- Job: carries the main landing gear of a 60 kg unmanned aircraft and passes its load into the fuselage frames.
- Datum: the part's centre, x across the aircraft, y aft.
- Two upright plywood frames, 6 mm thick, run fore and aft with their inner faces at x = ±97. They may be pierced.
- The gear hangs on four M8 bolts at x = ±80, y = ±45, put in from below. The gear must come off without reaching the top side. A spacer 28 mm across bears on the underside round each bolt.
- Room: 28 mm of height between belly and tank floor; 120 mm fore and aft of the centre.
- Worst load: 1,550 N up on one wheel, 399 mm off centre. That is 4,640 N up at the near pair of bolts and 3,090 N down at the far pair.
- Petrol and water can reach it.
- 60 a year.

The load enters 17 mm from each frame, so this is a short, thick beam, and the joint to the frames matters most. I cut it from 12 mm birch plywood on the laser and seal it. Plywood bonds to the frames and takes press-in nuts.

Under the one-wheel load the near frame carries about 3,960 N. Bending at the near bolts is 3,960 x 17 = 67 N m. Across 180 mm less two 10 mm holes that gives 17.5 MPa, well under what birch plywood bears.

Three tenons a side, each 30 mm long, pass right through the frames, 206 mm over their ends. They take the load in shear at 3.7 MPa even if the glue lets go.

The four 10 mm holes are drilled in a jig for ribbed M8 nuts pressed in from above, so the bolts pull their flanges down onto the plate and come out from below. Bending falls towards the middle, so a 96 x 104 window with 30 mm corners saves mass and keeps the stress beside it near 18 MPa.

CAD program (build123d, mm):

```python
"""Gear plate."""

from build123d import *

BOND = 0.1  # bond line round ribs and frames
FRAME_X = 100
CENTRE_FRAME_T = 6
GEAR_PLATE_T = 12
GEAR_PLATE_LENGTH, GEAR_TENONS, GEAR_TENON = 180, (-70, 0, 70), 30
PRESS_NUTS = {4: (5.5, 5.5, 15, 1), 8: (10, 11, 25, 1.5)}  # thread: hole, barrel's length, flange, its thickness
GEAR_BOLTS = (80, 45)
Z = Vector(0, 0, 1)
CUT = Mode.SUBTRACT


def corners(a, b):
    return [(i * a, j * b) for i in (1, -1) for j in (1, -1)]


def hole(at, along, d, depth, **finish):
    """A drilled hole, as the drill jig takes it."""
    return {"at": Vector(at), "along": Vector(along).normalized(), "d": d, "depth": depth, **finish}


def drill(holes):
    for d, depth in (("d", "depth"), ("ream", "depth"), ("tap", "tap_depth")):
        tools = [Solid.make_cylinder(h[d] / 2, h[depth], Plane(h["at"], z_dir=h["along"])) for h in holes if d in h]
        if tools:
            add(tools, mode=CUT)


def window(u0, u1, v0, v1, radius=0, mode=CUT):
    with Locations(((u0 + u1) / 2, (v0 + v1) / 2)):
        RectangleRounded(abs(u1 - u0), abs(v1 - v0), radius, mode=mode) if radius else Rectangle(abs(u1 - u0), abs(v1 - v0), mode=mode)


def plate(sketch, thickness, holes=()):
    with BuildPart() as piece:
        extrude(sketch.sketch, amount=thickness / 2, both=True)
        if holes:
            drill(holes)
    return piece.part


CENTRE_HALF = FRAME_X - CENTRE_FRAME_T / 2 - BOND


def gear_plate_holes():
    return [hole((x, y, GEAR_PLATE_T / 2), -Z, PRESS_NUTS[8][0], GEAR_PLATE_T + 3) for x, y in corners(*GEAR_BOLTS)]


with BuildSketch() as outline:
    Rectangle(2 * CENTRE_HALF, GEAR_PLATE_LENGTH)
    with Locations(*[(0, y) for y in GEAR_TENONS]):
        Rectangle(2 * FRAME_X + CENTRE_FRAME_T, GEAR_TENON)
    window(-48, 48, -52, 52, 30)

result = plate(outline, GEAR_PLATE_T, gear_plate_holes())
```
